At each hip of a walking exoskeleton, a part must lead the drive's reaction into the belt and screen the moving arm from the wearer. Distances are from the hip axis; 0 degrees points up to the belt's fixing.

- Bracket: a flat face with three M4 threads on a 36 mm radius, at 14, 49 and 84 degrees toward the rear, on both hips.
- Belt plate: parallel to that face and 29.1 mm nearer the wearer. It takes two M4 screws from the wearer's side, at 78 and 94 mm.
- Drive torque of 14.5 N m, reversing at each step.
- The arm sweeps 1 mm outside the bracket's face plane, out past 42 mm. The ears of its fork, about 60 mm out, bulge 1.25 mm past that plane toward the wearer.
- A foam cushion, 64 mm across, is bonded on the wearer's side.
- 2,000 a year, and one spare should serve either hip.

The belt's screws see 14.5 / 0.086 = 170 N fore and aft. Because the sheet has to step 26.6 mm toward the wearer, that force also twists the part by 4.5 N m. Over a strip 46 x 2.5 mm this is 47 MPa of shear, which 5052 bears, and that alloy also takes the two 70 degree bends at an inner radius of 3 mm.

So it is one laser-cut sheet: an 83 mm disc with a wing that cranks in to the belt plate. The wing keeps its 46 mm through both bends and tapers only beyond them. Two 5.4 mm holes take clinch nuts, since the screws come from the wearer's side.

The outline is symmetric, and the disc has six bracket holes, of which three serve at each hip. Six 19 mm windows under the cushion save 11 g; none lies at the wing's root.

The model, in CadQuery:

```python
"""Hip cover. x runs toward the belt's fixing, and the hip axis is at x = 45.5. z points away from the wearer, from the middle of the disc's thickness."""

import math
import cadquery as cq

HIP_HALF = 178  # middle of the body to a drive's inner face
BOLT_R = 36
BRACKET_THICK = 10.5
M4_HOLE = 4.2
HIP_COVER = (83, 2.5)
COVER_BOLTS = (-35, 0, 35)
COVER_WINDOW, COVER_WINDOW_R = 19, 22  # under the cushion
WING_ROOT, WING_BEND, WING_WIDTHS, WING_TOP = 43, (3, 70), (46, 20), 102  # the cover's wing, which cranks in to the belt's side: inner radius and angle of its bends, width at root and top
WING_UP, WING_ROWS, CLINCH = 86, (-8, 8), (5.4, 0.9, 7.9, 2)  # its two screws, over the hip axis; self-clinching nut M4: shank and body
STAY = (96, 32, 1.2)
PAD = 5
TUBE_RISE = 29
BELT_TILT = 12
BELT_BACK, BELT_ARCS = 45, [(88, -80), (200, -32), (72, -52)]


def sin(angle):
    return math.sin(math.radians(angle))


def cos(angle):
    return math.cos(math.radians(angle))


def polar(radius, angle):
    return radius * cos(angle), radius * sin(angle)


BELT_SLANT = TUBE_RISE + BELT_TILT  # between the belt's plane and the line from the hip axis to the bracket's middle thread
BELT_TURN = -BELT_ARCS[0][1]
BELT_SIDE = BELT_BACK + BELT_ARCS[0][0] * sin(BELT_TURN) + BELT_ARCS[1][0] * (1 - sin(BELT_TURN))  # middle of the back to the belt's widest place

WING_ANGLE = BELT_SLANT - 90  # it stands square to the belt
COVER_SPARE = HIP_COVER[0] / 2 + 4  # the hip axis
WING_CRANK = HIP_HALF - BRACKET_THICK - HIP_COVER[1] - BELT_SIDE - PAD / 2 - STAY[2]
WING_KNEE = (WING_BEND[0] + HIP_COVER[1] / 2, WING_BEND[1])
WING_SLOPE = (WING_CRANK - 2 * WING_KNEE[0] * (1 - cos(WING_KNEE[1]))) / sin(WING_KNEE[1])
CRANK_START = COVER_SPARE + WING_ROOT
CRANK_END = CRANK_START + 2 * WING_KNEE[0] * sin(WING_KNEE[1]) + WING_SLOPE * cos(WING_KNEE[1])
WING_HOLES = [(COVER_SPARE + WING_UP + row, 0) for row in WING_ROWS]
COVER_HOLES = [(COVER_SPARE + x, hand * y) for angle in COVER_BOLTS for x, y in [polar(BOLT_R, angle - WING_ANGLE)] for hand in (1, -1)]  # three serve at each hip
COVER_WINDOWS = [(COVER_SPARE + x, y) for x, y in [(0, 0), *[polar(COVER_WINDOW_R, angle) for angle in range(60, 360, 60)]]]  # none lies at the wing's root
COVER_PIERCING = [(WING_HOLES, CLINCH[0]), (COVER_HOLES, M4_HOLE + 0.2), (COVER_WINDOWS, COVER_WINDOW)]


def cranked_sheet():
    """The bent sheet, wider and longer than the cover."""
    half, inner, outer = HIP_COVER[1] / 2, WING_BEND[0], WING_BEND[0] + HIP_COVER[1]
    bend, end = WING_BEND[1], COVER_SPARE + WING_TOP + 5

    def first(radius, angle):
        x, z = polar(radius, 90 - angle)
        return CRANK_START + x, z - WING_KNEE[0]

    def second(radius, angle):
        x, z = polar(radius, 270 - angle)
        return CRANK_END + x, z - WING_CRANK + WING_KNEE[0]

    return (
        cq.Workplane("XZ")
        .moveTo(0, half)
        .lineTo(*first(outer, 0))
        .threePointArc(first(outer, bend / 2), first(outer, bend))
        .lineTo(*second(inner, bend))
        .threePointArc(second(inner, bend / 2), second(inner, 0))
        .lineTo(end, half - WING_CRANK)
        .lineTo(end, -half - WING_CRANK)
        .lineTo(*second(outer, 0))
        .threePointArc(second(outer, bend / 2), second(outer, bend))
        .lineTo(*first(inner, bend))
        .threePointArc(first(inner, bend / 2), first(inner, 0))
        .lineTo(0, -half)
        .close()
        .extrude(HIP_COVER[0] / 2 + 5, both=True)
    )


def hip_cover_outline():
    """The disc and its wing, seen along the hip axis."""
    top, radius, leaves = COVER_SPARE + WING_TOP, HIP_COVER[0] / 2, 52
    (x, y), (root, tip) = polar(radius, leaves), WING_WIDTHS
    return (
        cq.Workplane("XY")
        .moveTo(COVER_SPARE + x, -y)
        .threePointArc((COVER_SPARE - radius, 0), (COVER_SPARE + x, y))
        .lineTo(CRANK_START - 4, root / 2)
        .lineTo(CRANK_END + 2, root / 2)
        .lineTo(top, tip / 2)
        .lineTo(top, -tip / 2)
        .lineTo(CRANK_END + 2, -root / 2)
        .lineTo(CRANK_START - 4, -root / 2)
        .close()
        .extrude(40, both=True)
        .edges("|Z")
        .edges("not (<X or >X)")
        .fillet(10)
        .edges("|Z")
        .edges(">X")
        .fillet(8)
    )


def make_hip_cover():
    cover = cranked_sheet().intersect(hip_cover_outline())
    for spots, d in COVER_PIERCING:
        cover = cover.cut(cq.Workplane("XY").pushPoints(spots).circle(d / 2).extrude(40, both=True))
    return cover


result = make_hip_cover()
```
